Two swivelling casters carry the nose of a 12 kg robotic mower over grass and soil. This is their rolling part.

- It turns on a fixed 6 mm stainless steel pin, without grease.
- The fork's cheeks stand 30 mm apart, centred on the wheel.
- The pin lies 30 mm above the ground. The fork's bridge is 40 mm above the pin.
- Load: about 25 N on a downhill slope of 25 degrees, and 100 N in a knock.
- Travel: 36 m/min, forward and back. The caster also swivels on the spot, where it should not cut into the turf.
- Mud, water and grass get between wheel and fork.
- 40,000 a year.

With no grease and little speed, the wheel can be its own bearing. PA6 slides on steel and stands up to knocks. The hub is 28.8 mm long, so it fills the fork with 1.2 mm of play while it is dry. Averaged over that length, the load presses with 25 / (6 × 28.8) = 0.14 MPa, and a knock of 100 N with less than 0.6 MPa. At 36 m/min the bore rubs at only 0.06 m/s.

The hub needs that play in the wet. Soaked through, PA6 holds about 9.5% of water and grows by about 2.4%, which adds 0.7 mm to the hub and leaves 0.5 mm of play. A hub of 29.2 mm would keep only 0.1 mm, which is less than the fork's cheeks may vary, so the wheel could jam.

The wheel is 60 mm across and 28 mm wide, to float on turf. Its tread falls away by 0.9 mm toward each side and the edges are rounded by 0.8 mm, so it cuts into the turf less when it swivels.

Rim and hub are joined by a thin web in the middle plane, 2.6 mm thick. This keeps all walls near 3 mm, where a solid wheel would sink and cool slowly. The web's inside corners at rim and hub have a radius of 1 mm, because in a knock PA6 can crack from a sharp one. Both sides are alike, and the mould parts in the middle plane. The bore opens slightly from 6.24 mm there to about 6.5 mm at its ends, so each half draws off its pin. The middle therefore bears most of the load until it has worn in.

The part in FreeCAD (millimetres):

```python
"""Caster wheel, lying on its side: the pin's axis is z, and the wheel's middle plane is z = 0."""

import math
import FreeCAD as App
import Part
from FreeCAD import Vector

CASTER_R = 30
CASTER_W = 28
PIN_D = 6


def outline(corners):
    """A closed wire through corners (x, z, radius)."""
    points = [Vector(c[0], 0, c[1]) for c in corners]
    bends = []
    for k, corner in enumerate(corners):
        u = (points[k] - points[k - 1]).normalize()
        v = (points[(k + 1) % len(points)] - points[k]).normalize()
        lead = math.tan(u.getAngle(v) / 2)
        radius = corner[2] if len(corner) > 2 else 0
        apex = points[k]
        crown = apex + (v - u).normalize() * (radius * (math.hypot(1, lead) - 1)) if radius else None
        bends.append((apex - u * (radius * lead), crown, apex + v * (radius * lead)))
    edges = []
    for (start, crown, end), following in zip(bends, bends[1:] + bends[:1]):
        if crown is not None:
            edges.append(Part.Arc(start, crown, end).toShape())
        edges.append(Part.LineSegment(end, following[0]).toShape())
    return Part.Wire(edges)


def turned(corners):
    """A half section (radius, z, corner radius), revolved about z."""
    return Part.makeSolid(Part.Face(outline(corners)).revolve(Vector(0, 0, 0), Vector(0, 0, 1), 360))


half, bore = CASTER_W / 2, PIN_D / 2 + 0.12
# The hub leaves the fork 1.2 of play, of which soaked PA6 takes 0.7; the web's inside corners are rounded against cracks.
upper = [(CASTER_R - 0.1, half - 6, 14), (CASTER_R - 0.9, half, 0.8), (CASTER_R - 2.8, half), (CASTER_R - 3, 1.3, 1), (bore + 2.8, 1.3, 1), (bore + 2.5, half + 0.4), (bore + 0.14, half + 0.4)]
wheel = turned([(CASTER_R, 0), *upper, (bore, 0), *((c[0], -c[1], *c[2:]) for c in reversed(upper))])

result = wheel
Part.show(result)
```
